Inside a reducer's 30 mm hollow shaft, two cone locking rings (25 mm inside, 30 outside) grip the end of a drive shaft when they are squeezed along the axis with 40 kN. The piece wanted here passes that force from the 16 mm head of a central M10 screw out to the rings. It has to slide into the bore freely, and 21 mm of bore length is left for it and the 10 mm screw head. Two hundred are used each year.

The force enters near radius 6.8 and leaves near 13.7, so the disc tries to dish. Its moment is 40,000 x 6.9 / 2π = 43,900 N mm per radian. At the hole's edge a 10 mm disc sees about 6 x 43,900 / (10² x 5.5 x ln(14.8/5.5)) = 480 MPa, which tempered 42CrMo4 stands. At 6 mm it would be over 1,300 MPa, so an ordinary washer is no use.

Ten millimetres also leaves the screw head inside the bore. The outside is 29.6 mm, which guides the disc in the 30 mm bore without sticking, and the hole is 11. Both rims have 0.5 mm chamfers. It is turned and drilled from bar, parted off, tumbled and blackened.

CAD program (CadQuery, mm):

```python
"""Locking washer."""

import cadquery as cq

LEAD_IN = 1
DRIVE_D = 30
LOCK_WASHER_D, LOCK_WASHER_T = DRIVE_D - 0.4, 10  # a thick disc, guided in the hollow shaft, takes the screw's force out to the cones
METRIC = {3: (0.5, 3.4, 5.5, 2.5, 6.5, 3.4), 6: (1, 6.6, 10, 5, 11, 6.5), 8: (1.25, 9, 13, 6, 14.5, 9),
          10: (1.5, 11, 16, 8, 18, 11), 12: (1.75, 13.5, 18, 10, 20, 13)}

washer = (
    cq.Workplane("XY")
    .circle(LOCK_WASHER_D / 2)
    .extrude(LOCK_WASHER_T)
    .edges("%CIRCLE")
    .chamfer(LEAD_IN / 2)
    .faces(">Z")
    .workplane(origin=(0, 0, 0))
    .hole(METRIC[10][1])
)

result = washer
```
